The see-through cover of a small bench centrifuge; 30,000 are needed a year. Sizes in mm from the spin axis (x to the rear) and the bench (z).

- Turns 95° on a 2.5 pin at x 53, z 48, outside a hinge block 54 wide, and stops against that block. A spring lifts it with 60 N mm when shut.
- Lands on a seat rising from z 30 (x -72) to z 41 (x 25).
- A latch tab fills its front: 31 wide at z 31.6, 18.6 at z 46.6. The tab's hook is 10 wide, with a flat underside at z 43 that ends at x -71.2. Behind the tab the deck has a pocket for the cover's half of the latch, 14 wide and open upward, with its back wall at x -66.8.
- Shut, it holds a switch plunger at (16.3, -55.2) down to z 28.6, through a deck slot 9 x 7.
- Clears tubes sweeping radius 49 at z 60 and caps at radius 17, z 100.
- Bears 50 N on top, and should stop a 3 g tube thrown at 30 m/s.
- Wiped with 70% ethanol. Total height under 120.

Clear and tough together point to polycarbonate, moulded in a polished tool with a 2 mm wall. Whether it stops a thrown tube is still to be tested.

The dome tops out at z 109. At the rear the wall thickens inward to x 53 to carry the heel that stops the open lid, which still leaves 4 mm to the tubes.

A tongue behind the latch tab carries a ledge that reaches 1.4 mm under the hook, with 0.5 mm of play. The recess above the ledge is open upward, so it needs no slide. Below, the ledge slopes at 29° right to its tip and pushes the hook aside on closing.

The rim is tilted 0.15°: it lands in front and stays about 0.35 mm clear at the hinge, so the hinge never props the front open. The ears have 2.7 mm holes for the pin. The lug has a lead-in to find its slot. The sprue on the crown is drilled out, leaving a 4 mm vent.

The part in CadQuery (millimetres):

```python
"""Lid."""

import math
import cadquery as cq

WALL = 2
DRAFT = 1
RIB_DRAFT = 0.6
DOME = [(26, 84, 58.7, 61.2, 2.7), (38, 77.8, 57.7, 59.8, 2.7), (50, 71.6, 56.6, 58.3, 2.6), (62, 65.2, 55.5, 56.6, 2.4),
        (73, 59.9, 54.4, 54.9, 2.2), (83, 54.6, 53, 53, 2.1), (91, 48.5, 50.4, 50.2, 2), (97.5, 41, 46, 45.4, 2),
        (102.5, 32.3, 39.5, 38.3, 2), (105.8, 23, 30.5, 28.8, 2), (107.7, 14, 19, 17.7, 2), (108.7, 6, 6.5, 6.3, 2)]
TOP_Z = 109
SEAT = [(-72, 30), (-25, 35), (25, 41)]  # the lid's seat rises from front to rear
SEAT_FRONT, SEAT_REAR = SEAT[0][1], SEAT[-1][1]
DECK_CORNER = [(23, 70), (37, 27)]  # the deck is cut back beside the hinge
VENT_D, VENT_RING_D = 4, 16
HINGE_X = 53
HINGE_Z = 48
HINGE_HALF, EAR_HALF, EAR_R, HINGE_PLAY = DECK_CORNER[1][1], 32.5, 3.3, 0.3
RIM_TILT = 0.15
HEEL_REACH, HEEL_RISE, HEEL_W = 4.8, 5.4, 24  # the open lid's heel lies on the hinge block
HINGE_PIN = 2.5
PIN_PLAY = 0.2
TAB_FOOT, TAB_TOP, TAB_FOOT_HALF, TAB_TOP_HALF, TAB_GAP = 31.6, 46.6, 15.5, 9.3, 0.4
TAB_PROFILE = [(-79.3, TAB_FOOT), (-83, TAB_FOOT + 0.1), (-87.5, 34), (-87.5, 37.1), (-79.1, 37.3), (-73.7, TAB_TOP + 1), (-71.5, TAB_TOP + 1)]
HOOK_X, HOOK_Z, HOOK_W, HOOK_BITE, HOOK_PLAY, HOOK_RAMP = -71.2, 43, 10, 1.4, 0.5, 29
POCKET_BACK = -66.8
POCKET_HALF = 7
LUG_X, LUG_Y, LUG_L, LUG_T = 16.3, -55.7, 3.5, 2.7
PLUNGER_FREE = 11
PLUNGER_HELD = 2
BOARD_Z, BOARD_T = 18, 1.6
BOARD_TOP = BOARD_Z + BOARD_T
LUG_FOOT = BOARD_TOP + PLUNGER_FREE - PLUNGER_HELD


def ring(z, front, rear, side, full):
    """A level outline: half an ellipse in front, fuller corners behind."""
    points = []
    for k in range(24):
        c, s = math.cos(k * math.pi / 12), math.sin(k * math.pi / 12)
        reach, n = (rear, full) if c > 0 else (front, 2)
        bulge = (abs(c) ** n + abs(s) ** n) ** (-1 / n)
        points.append(cq.Vector(reach * c * bulge, side * s * bulge, z))
    return cq.Wire.assembleEdges([cq.Edge.makeSpline(points, periodic=True, parameters=list(range(25)))])


def shell(rows, inset=0):
    """The solid through the rows, or the one that lies inset within it."""
    rings = []
    for k, row in enumerate(rows):
        below, above = rows[max(k - 1, 0)], rows[min(k + 1, len(rows) - 1)]
        leans = [math.atan2(below[i] - above[i], above[0] - below[0]) for i in (1, 2, 3)]
        drop = inset * math.sin(sum(leans) / 3)
        rings.append(ring(row[0] - drop, *(r - (inset - drop * math.sin(a)) / math.cos(a) for r, a in zip(row[1:4], leans)), row[4]))
    return cq.Workplane(obj=cq.Solid.makeLoft(rings))


def under_seat(floor, reach=120):
    """All that lies between a floor and the lid's seat."""
    return (
        cq.Workplane("XZ")
        .moveTo(*SEAT[0])
        .spline(SEAT[1:], tangents=[(1, 0), (1, 0)], includeCurrent=True)
        .lineTo(reach, SEAT_REAR)
        .lineTo(reach, floor)
        .lineTo(-reach, floor)
        .lineTo(-reach, SEAT_FRONT)
        .close()
        .extrude(reach, both=True)
    )


def under_rim():
    """All that lies below the lid's rim."""
    x = TAB_PROFILE[0][0]
    return under_seat(0).rotate((x, 0, SEAT_FRONT), (x, 1, SEAT_FRONT), -RIM_TILT)


def wedge(x0, x1, z0, half0, z1, half1):
    """A bar along x whose half width changes with its height."""
    return (
        cq.Workplane("YZ", origin=(x0, 0, 0))
        .polyline([(-half0, z0), (half0, z0), (half1, z1), (-half1, z1)])
        .close()
        .extrude(x1 - x0)
    )


def turned(profile):
    """A profile of (radius, height) points, revolved about z."""
    return cq.Workplane("XZ").polyline(profile).close().revolve(360, (0, 0), (0, 1))


def slope(height, angle=DRAFT):
    return height * math.tan(math.radians(angle))


def flared(center, length, width, height, angle):
    """An upright bar that widens with its height, with sharp corners."""
    grow = 2 * slope(height, angle)
    return (
        cq.Workplane("XY", origin=center)
        .rect(length, width)
        .workplane(offset=height)
        .rect(length + grow, width + grow)
        .loft(ruled=True)
    )


def tab_outline(gap):
    """The tab seen from the front, as a drafted bar along x; with a gap it is the lid's notch."""
    flare = (TAB_FOOT_HALF - TAB_TOP_HALF) / (TAB_TOP - TAB_FOOT)
    low, top = TAB_FOOT_HALF + 5 * flare + gap, TAB_TOP_HALF + gap
    front = (
        cq.Sketch()
        .polygon([(-low, TAB_FOOT - 5), (low, TAB_FOOT - 5), (top, TAB_TOP + gap), (-top, TAB_TOP + gap), (-low, TAB_FOOT - 5)])
        .vertices(">Y")
        .fillet(3 + gap)
    )
    plane = cq.Plane(origin=(POCKET_BACK, 0, 0), xDir=(0, -1, 0), normal=(-1, 0, 0))
    return cq.Workplane(plane).placeSketch(front).extrude(45, taper=DRAFT)


def hinge_notch(reach):
    half, top = HINGE_HALF + HINGE_PLAY, HINGE_Z + HEEL_RISE
    return wedge(40, reach, SEAT_REAR - 2, half + slope(2, 2), top, half - slope(top - SEAT_REAR, 2))


def ear_relief(reach):
    """What the ears lose behind and below the pin, so that they turn clear of the seat."""
    return (
        cq.Workplane("XZ")
        .polyline([(HINGE_X - 1, SEAT_REAR - 2), (reach, SEAT_REAR - 2), (reach, HINGE_Z), (HINGE_X + EAR_R - 0.1, HINGE_Z)])
        .close()
        .extrude(EAR_HALF + 4, both=True)
    )


def hook_recess():
    """Room for the hook above the lid's ledge, open upward."""
    return flared((HOOK_X + 0.4 - 6 / 2, 0, HOOK_Z - HOOK_PLAY), 6, HOOK_W + 0.8, 14, DRAFT)


def heel_outline(plane, grow):
    """The thickened wall seen from above: straight behind, hollowed by an arc in front."""
    half, back, radius = HINGE_HALF + 1 + grow, HINGE_X + 7 + grow, 110 - grow
    corner = HINGE_X - 110 + math.sqrt(radius**2 - half**2)
    return (
        plane.moveTo(back, -half)
        .lineTo(back, half)
        .lineTo(corner, half)
        .threePointArc((HINGE_X - grow, 0), (corner, -half))
        .close()
    )


def make_room():
    room = shell(DOME, WALL)
    for side in (-1, 1):  # gussets behind the hinge ears
        room = room.cut(flared((HINGE_X + 1, side * (HINGE_HALF + 1.2), SEAT_REAR - 1), 14, 1.6, 40, RIB_DRAFT))
    # between them the wall thickens toward the heel
    foot = heel_outline(cq.Workplane("XY", origin=(0, 0, HINGE_Z)), 0)
    thickening = heel_outline(foot.workplane(offset=30), slope(30, RIB_DRAFT)).loft(ruled=True)
    return room.cut(thickening)


def make_lid():
    ledge, tip = HOOK_Z - HOOK_PLAY, HOOK_X - HOOK_BITE
    lid = shell(DOME).union(
        turned([(0, TOP_Z - 2), (VENT_RING_D / 2 + 0.6, TOP_Z - 2), (VENT_RING_D / 2 - 0.6, TOP_Z), (0, TOP_Z)])
    )
    for side in (-1, 1):  # hinge ears
        plane = cq.Plane(origin=(HINGE_X, side * EAR_HALF, HINGE_Z), xDir=(1, 0, 0), normal=(0, side, slope(1)))
        ear = (
            cq.Workplane(plane)
            .moveTo(-EAR_R, 0)
            .threePointArc((0, -side * EAR_R), (EAR_R, 0))
            .lineTo(EAR_R, side * 8)
            .lineTo(-EAR_R, side * 8)
            .close()
            .extrude(-7)
        )
        lid = lid.union(ear)
    heel = cq.Workplane("XY", origin=(HINGE_X + HEEL_REACH - 3.5, 0, HINGE_Z + HEEL_RISE)).box(
        3.5, HEEL_W, WALL, centered=(False, True, False)
    )
    lid = lid.union(heel).cut(make_room())
    lid = lid.cut(under_rim()).cut(tab_outline(TAB_GAP)).cut(hinge_notch(70)).cut(ear_relief(70))

    # a tongue hangs behind the tab
    tongue = (
        cq.Workplane("XZ")
        .polyline([(HOOK_X + 0.3, ledge - 3), (HOOK_X + 2.3, ledge - 3), (HOOK_X + 2.6, 52.5), (HOOK_X + 0.1, 48)])
        .close()
        .extrude(POCKET_HALF, both=True)
        .intersect(wedge(-80, -60, ledge - 4, POCKET_HALF - 0.7, 56, POCKET_HALF - 0.5))
    )
    # its ledge; the ramp runs to the tip, so that an unlatched lid is pushed back up
    catch = (
        cq.Workplane("XZ")
        .polyline([(tip, ledge), (tip + slope(3, HOOK_RAMP), ledge - 3), (HOOK_X + 1, ledge - 3), (HOOK_X + 1, ledge)])
        .close()
        .extrude(HOOK_W / 2 + 0.3, both=True)
    )
    lid = lid.union(tongue).union(catch).cut(hook_recess())

    # it presses the lid switch, and finds its slot by a lead-in
    lug = (
        flared((LUG_X, LUG_Y, LUG_FOOT), LUG_L, LUG_T, 35, RIB_DRAFT)
        .faces("<Z")
        .edges("|X")
        .chamfer(0.6)
        .intersect(shell(DOME, WALL / 2))
    )
    pin = cq.Workplane("XZ", origin=(HINGE_X, 0, HINGE_Z)).circle((HINGE_PIN + PIN_PLAY) / 2).extrude(45, both=True)
    # the vent is drilled where the sprue stood
    vent = cq.Workplane("XY", origin=(0, 0, TOP_Z)).circle(VENT_D / 2).extrude(-6)
    return lid.union(lug).cut(pin).cut(vent)


result = make_lid()
```
